Three of these trays fill the gaps at the edge of a turning sample plate. Each carries eight full 10 mL vials, 21 mm across and 50 mm high, at 16 g each.

Datum: the plate's axis and upper face, x outward through the tray's middle.
- Two neighbouring trays leave a wedge of 120° that opens outward, with its point at x 74.
- Each neighbour has a lug of 10 × 2 mm along the wedge's edge, at x 100, y ±43. The neighbours' top plates end 20 mm above the datum, and their lugs 23 mm.
- The plate is 3 mm thick, with two 8.4 mm holes at radius 127.5, ±20.8°.
- A fixed ring of 142.8 mm radius lies 31 to 40 mm above the plate, and the tray is lifted out through it. A lid hangs 55 mm above the plate.

A needle enters each vial from above, so vials must stand upright and in known places. Users lift the tray out full, with two fingers, and wash it. It should find its holes even when set down 2 mm off. We need 3,000 a year.

Eight round pockets in a washable tray, 3,000 times a year, make this a moulding in polypropylene.

Five vials stand at radius 127.5 and three at 104.5, all about 23 mm apart. The cups hang from a 2 mm top plate and are 20 mm high. Each pocket is 21.4 mm at its floor and widens upward by 0.8° for the mould's pins. Neighbouring cups merge into one wall of about 1.1 to 2.1 mm, which fits eight into the wedge and stiffens the tray.

The rim lies at 140.5 mm radius, 2.3 mm inside the ring. The sides keep about 0.35 mm from the neighbours, and notches 14 mm long and about 2.7 mm deep clear their lugs.

Two 8 mm pegs stand under the end cups. They are straight for 1.5 mm and then taper to 4 mm, so they find their holes from 2 mm off. They are hollow, to avoid sink marks.

Seated neighbours must not stop the tray before that. The two side cups of the inner row pass the neighbours' top plates with only 0.7 mm to spare, so with plain feet a tray set down 2 mm toward a neighbour would land up to 1.3 mm on its edge, before the pegs reach the plate. On that side their feet therefore have a 1.5 mm bevel at 45°. It widens the room to 2.2 mm and leaves 1.25 mm of plastic at the pocket's corner.

Further down, these cups keep the tray within 0.6 mm of its place toward either neighbour. That is still more than the top plate's 0.35 mm, so its side edges have a 0.5 mm bevel underneath. The notches leave the lugs 2 mm at each end and 1 mm in depth.

A fin near the point, 14 mm long and 30 mm high, is the grip. It ends 5 mm under the lid. The vials' weight lies about 32 mm further out, so the fingers must also hold the tray level.

CAD program (FreeCAD, mm):

```python
"""Outer tray. Notched for the main trays' lugs; it is lifted by the fin at its apex."""

import math
import FreeCAD as App
import Part
from FreeCAD import Vector

X, Z = Vector(1, 0, 0), Vector(0, 0, 1)
PLATE_D = 280
TRAY_L = 127.76  # ANSI/SLAS microplate footprint
TRAY_H = 20
TRAY_T = 2
TRAY_PLAY = 0.25
PEG_D, PEG_TIP, PEG_LS = 8, 4, (1.5, 3.5)  # straight to the first length and coned to the second
FIN_XS, FIN_H, FIN_T = (77, 91), 30, 2.6  # the outer tray's
PLATE_ROOM, CUP_ROOM = 0.85, 2.2  # from the main trays' top plates to the bevelled lower edges of the outer tray's plate and side cups
LUG_X = 87
LUG_L = 10
LUG_T = 2
VIAL_D = 21
OUTER_ROWS = ((127.5, 5, 10.4), (104.5, 3, 12.7))  # radius, places, degrees between them
OUTER_PLACES = [(r * math.cos(a := math.radians((k - (n - 1) / 2) * step)), r * math.sin(a)) for r, n, step in OUTER_ROWS for k in range(n)]
OUTER_PEGS = (OUTER_PLACES[0], OUTER_PLACES[4])


def rods(spots, way, d, length, draft=0):
    """A round from each spot along way; with draft it narrows toward its far end."""
    if draft:
        tip = d / 2 - length * math.tan(math.radians(draft))
        return [Part.makeCone(d / 2, tip, length, spot, way) for spot in spots]
    return [Part.makeCylinder(d / 2, length, spot, way) for spot in spots]


def rounded(middle, width, height, radius):
    """A rectangular wire with round corners, level about its middle."""
    x, y = width / 2 - radius, height / 2 - radius
    arcs = []
    for k, corner in enumerate((Vector(x, y, 0), Vector(-x, y, 0), Vector(-x, -y, 0), Vector(x, -y, 0))):
        circle = Part.Circle(middle + corner, Z, radius)
        arcs.append(Part.ArcOfCircle(circle, k * math.pi / 2, (k + 1) * math.pi / 2))
    edges = []
    for k, arc in enumerate(arcs):
        edges.append(arc.toShape())
        edges.append(Part.LineSegment(arc.EndPoint, arcs[(k + 1) % 4].StartPoint).toShape())
    return Part.Wire(edges)


def drafted(middle, width, height, depth, draft, radius):
    """A box that stands on its middle and narrows upward."""
    inset = depth * math.tan(math.radians(draft))
    foot = rounded(middle, width, height, radius)
    top = rounded(middle + Z * depth, width - 2 * inset, height - 2 * inset, radius - inset)
    return Part.makeLoft([foot, top], True, True)


def tray(plate, places, pegs):
    """A top plate with a cup hanging under each place, standing on z = 0; two hollow pegs lead it into the carousel's holes from 2 aside."""
    cups, feet, (straight, length) = [Vector(x, y, TRAY_H) for x, y in places], [Vector(x, y, 0) for x, y in pegs], PEG_LS
    cone = math.degrees(math.atan2((PEG_D - PEG_TIP) / 2, length - straight))
    solids = rods(cups, -Z, VIAL_D + 3.3, TRAY_H, draft=0.6)
    solids += rods(feet, -Z, PEG_D, straight)
    solids += rods([foot - Z * straight for foot in feet], -Z, PEG_D, length - straight, draft=cone)
    hollows = rods([Vector(x, y, TRAY_T) for x, y in places], Z, VIAL_D + 0.4, TRAY_H, draft=-0.8)
    hollows += rods([foot + Z * TRAY_T for foot in feet], -Z, PEG_D - 2.5, length, draft=12)
    return plate.fuse(solids).removeSplitter().cut(hollows)


def lead_ins(room, z):
    """Blocks under planes at 45 degrees, one toward each neighbour, that leave its top plate so much room at that height of the tray."""
    blocks = []
    for angle in (-30, 30):
        way = App.Rotation(Z, angle).multVec(X)
        block = Part.makeBox(400, 400, 100, Vector(-200, -200, -100))
        block.Placement = App.Placement(way * (TRAY_L / 2 + TRAY_PLAY + room) + Z * z, App.Rotation(Z, way + Z))
        blocks.append(block)
    return blocks


# Top plate: a 120 degree sector from the apex to the rim
apex = (TRAY_L / 2 + 0.6) / math.sin(math.radians(60))
rim = PLATE_D / 2 + 0.5
end = math.radians(60) - math.asin((TRAY_L / 2 + 0.6) / rim)
low = TRAY_H - TRAY_T
tip = Vector(apex, 0, low)
right = Vector(rim * math.cos(end), -rim * math.sin(end), low)
left = Vector(rim * math.cos(end), rim * math.sin(end), low)
plan = Part.Wire([
    Part.LineSegment(tip, right).toShape(),
    Part.Arc(right, Vector(rim, 0, low), left).toShape(),
    Part.LineSegment(left, tip).toShape(),
])
plate = Part.Face(plan).extrude(Z * TRAY_T)
plate = plate.makeFillet(5, [e for e in plate.Edges if e.BoundBox.ZLength > TRAY_T / 2])

# Notches for the lugs
side = (TRAY_L + LUG_T) / 2 + TRAY_PLAY
for turn, y in ((60, -side), (-60, side)):
    notch = Part.makeBox(LUG_L + 4, LUG_T + 2, TRAY_T + 2, Vector(LUG_X - (LUG_L + 4) / 2, y - (LUG_T + 2) / 2, low - 1))
    plate = plate.cut(notch.rotated(Vector(0, 0, 0), Z, turn))

plate = plate.cut(lead_ins(PLATE_ROOM, TRAY_H - TRAY_T))  # bevelled before the cups join it
part = tray(plate, OUTER_PLACES, OUTER_PEGS)
part = part.cut(lead_ins(CUP_ROOM, 0))  # meets only the feet of the inner row's two side cups
fin = drafted(Vector(sum(FIN_XS) / 2, 0, TRAY_H), FIN_XS[1] - FIN_XS[0], FIN_T, FIN_H, 0.6, 0.8)

result = part.fuse(fin).removeSplitter()
Part.show(result)
```
